A drone's folding arm is locked by one ring that its user turns by hand with about 3 N m, in gloves, and that vibration must not undo. Along the arm from the fold's pivot, the two closed halves form a cylinder of 46.4 mm up to 30 mm, a taper losing 0.18 mm of diameter per mm up to 44 mm, an M44 x 2 outside thread from 52 to 72.5 mm, and a plain 41 mm barrel up to 110 mm, crossed at 96 mm by a 3 mm pin whose ends lie 0.5 mm under the surface; the nose to be freed ends at 48 mm. A hose leaves room for 56 mm across at 30 mm, the arm is bent by 51 N m at the fold, and the yearly need is 12,000.

A nut with a tapered mouth both locks the joint and takes out its play. Each 2 mm turn closes 0.36 mm of diameter, and the taper's slope of 0.09 a side is shallow enough to hold by friction.

I mould the ring in glass-filled nylon, 52 mm long, then cut its thread and a groove on the lathe. It sits from 30 to 82 mm. The first 11 mm of its mouth match the taper. The thread begins 21 mm in, past the nose.

The ribs widen toward the mouth. Left whole, they break through its wall and stand up to 0.38 mm into the taper's room over the first 3 mm, so that the ring jams about 4 mm short of its place. I therefore cut the bore after the ribs are added, which leaves the mouth clear: 47 mm across at its face, 46.26 mm at 0.5 mm in and 44.37 mm at 11 mm.

Backed off by 24 mm, or 12 pitches, it has left the thread and clears the nose by 6 mm, but still sits on the barrel. The groove in the rear lip takes a 1.5 mm O-ring, squeezed to 1.2 mm on the barrel, so that it drags against vibration. On its way back it crosses the pin's two holes, whose edges I ask the barrel's designer to round by 0.5 mm so that they do not cut it. The model draws only the ring, and the barrel still lacks this rounding. Twelve ribs give a gloved hand its grip, about 52 mm across.

The model, in build123d:

```python
"""Lock collar. Screws along the barrel, and its tapered mouth squeezes the nose against it. An O-ring drags on the plain barrel at every turn, so that vibration cannot unscrew it.
z = 0 is the mouth, 30 mm from the fold's pivot, and z runs outward along the arm."""

import math
from build123d import *

DRAFT = 1  # on mouldings
PINCH = 0.05  # by which the mouth is smaller across than the taper it is drawn onto
NOSE_TO = 48
WEDGE_D = 46.4
WEDGE_GRIP = 11
WEDGE_TAPER = 0.18
LOCK_D = 44
LOCK_FROM = 30
LOCK_TO = 75
THREAD_FROM = NOSE_TO + 3
COLLAR_D, COLLAR_L, COLLAR_RIBS = 49.4, 52, 12
SOCKET_D = 41
CORD, CORD_GROOVE, CORD_AT = 1.5, 2, 47.5  # O-ring in the collar's lip
CORD_GROOVE_D = SOCKET_D + 2 * 0.8 * CORD


def tan(degrees):
    return math.tan(math.radians(degrees))


def bar(length, width, root, tip, corner=0, draft=DRAFT):
    """A rib or pad standing along z, length by width at its tip and wider at its root."""
    more = abs(tip - root) * tan(draft)
    with BuildPart() as rib:
        with BuildSketch(Plane((0, 0, root), x_dir=(1, 0, 0), z_dir=(0, 0, tip - root))) as outline:
            Rectangle(length + 2 * more, width + 2 * more)
            if corner:
                fillet(outline.vertices(), corner + more)
        extrude(amount=abs(tip - root), taper=draft)
    return rib.part.solid()


def turned(*profile):
    """A body of revolution about z from (diameter, z) corners."""
    return Solid.revolve(Face(Wire.make_polygon([(d / 2, 0, z) for d, z in profile])), 360, Axis.Z)


def collar_groove():
    return make_ring(SOCKET_D + 0.3, CORD_GROOVE_D, CORD_AT - CORD_GROOVE / 2, CORD_AT + CORD_GROOVE / 2)


def make_ring(bore, outside, low, high):
    with BuildPart() as ring:
        add(turned((bore, low), (outside, low), (outside, high), (bore, high)))
    return ring.part


mouth, lip = THREAD_FROM - LOCK_FROM, LOCK_TO - LOCK_FROM
with BuildPart() as collar:
    add(turned((0, 0), (COLLAR_D + 0.8, 0), (COLLAR_D - 0.8, lip + 1), (SOCKET_D + 4, COLLAR_L), (0, COLLAR_L)))
    with PolarLocations(COLLAR_D / 2 - 0.4, COLLAR_RIBS):
        add(bar(1.6, 6, 0, lip - 6))
    # The bore is cut after the ribs, whose wide ends would otherwise stand into the mouth.
    add(turned((0, 0), (WEDGE_D + 0.6, 0), *[(WEDGE_D - PINCH - WEDGE_TAPER * z, z) for z in (0.5, WEDGE_GRIP)], (LOCK_D + 0.15, mouth), (LOCK_D, mouth),
               (LOCK_D, lip), (SOCKET_D + 0.3, lip), (SOCKET_D + 0.6, COLLAR_L), (0, COLLAR_L)), mode=Mode.SUBTRACT)
    add(collar_groove(), mode=Mode.SUBTRACT)

result = collar.part
```
